- Intermediate gear that bridges the distance between a motor and the next wheel in a sweeping-roller drive, and turns 3,120 rpm with the motor at 7,800.
- Runs freely on a fixed 2 mm steel pin; the pin's axis is the datum.
- Driver: 12 teeth, module 0.6, 20 degrees, shift +0.35, at 12.81 mm.
- Driven: 36 teeth, same module, shift −0.35, 3 mm wide, at 19.59 mm.
- Fixed bosses, 4.8 mm across, face it on both sides, 3.3 mm apart.
- Peak tooth force 7 N at each mesh.
- Closed, greased case.
- 50,000 a year.

The motor's 7,800 rpm and the wanted 3,120 rpm give 30 teeth against the pinion's 12. No profile shift is needed at this count, and both given centre distances are right for standard teeth.

The gear is 3 mm wide, like the wheel it drives. That leaves 0.15 mm to each boss. At 7 N the tooth root sees only some 11 MPa, so moulded acetal has ample reserve, and it runs on the steel pin without a bush.

A ring-shaped recess, 1.2 mm deep, thins one face to a 1.8 mm web. It leaves a 1.75 mm band under the tooth roots and a hub 5.6 mm across. The hub is wider than the 4.8 mm boss, so the gear runs on a full face on that side as well.

The 2.15 mm bore gives running play on the pin.

The model, in FreeCAD:

```python
"""Idler."""

import math
import FreeCAD as App
import Part
from FreeCAD import Vector

IDLER = (0.6, 30, 0)
BACKLASH = 0.15
GEAR_BORE = 2.15
GEAR_W = 3


def polar(r, angle):
    return Vector(r * math.cos(math.radians(angle)), r * math.sin(math.radians(angle)), 0)


def teeth(gear):
    """Involute spur teeth, the first one on +x."""
    module, count, shift = gear
    pitch, pressure = module * count / 2, math.radians(20)
    base, tip, root = pitch * math.cos(pressure), pitch + module * (1 + shift), pitch - module * (1.25 - shift)
    involute = lambda a: math.tan(a) - a
    half = lambda r: math.degrees((math.pi / 2 + 2 * shift * math.tan(pressure) - BACKLASH / 2) / count + involute(pressure) - involute(math.acos(min(base / r, 1))))
    start = base if base > root + 0.15 else root
    middle = start + 0.4 * (tip - start)
    edges = []
    for k in range(count):
        turn = 360 * k / count
        right = [polar(r, turn - half(r)) for r in (start, middle, tip)]
        left = [polar(r, turn + half(r)) for r in (tip, middle, start)]
        root_right = polar(root, turn - half(root))
        root_left = polar(root, turn + half(root))
        root_next = polar(root, 360 * (k + 1) / count - half(root))
        if start > root:
            edges.append(Part.makeLine(root_right, right[0]))
        edges.append(Part.Arc(*right).toShape())
        edges.append(Part.makeLine(right[-1], left[0]))
        edges.append(Part.Arc(*left).toShape())
        if start > root:
            edges.append(Part.makeLine(left[-1], root_left))
        edges.append(Part.makeLine(root_left, root_next))
    return Part.Face(Part.Wire(edges))


def pocket(outer, inner, depth, lean):
    """A drafted ring pocket, with its mouth at the top of the gear."""
    inset = depth * math.tan(math.radians(lean))
    floor = Vector(0, 0, GEAR_W - depth)
    ring = Part.makeCone(outer / 2 - inset, outer / 2, depth, floor)
    return ring.cut(Part.makeCone(inner / 2 + inset, inner / 2, depth, floor))


def bore(d, lead):
    """A cored hole through the gear, with a lead-in at the mouth."""
    pin = Part.makeCylinder(d / 2, GEAR_W)
    return pin.fuse(Part.makeCone(d / 2, d / 2 + lead, lead, Vector(0, 0, GEAR_W - lead)))


idler = teeth(IDLER).extrude(Vector(0, 0, GEAR_W))
idler = idler.cut(pocket(13, 5.6, 1.2, 3))
idler = idler.cut(bore(GEAR_BORE, 0.3))

result = idler.removeSplitter()
Part.show(result)
```
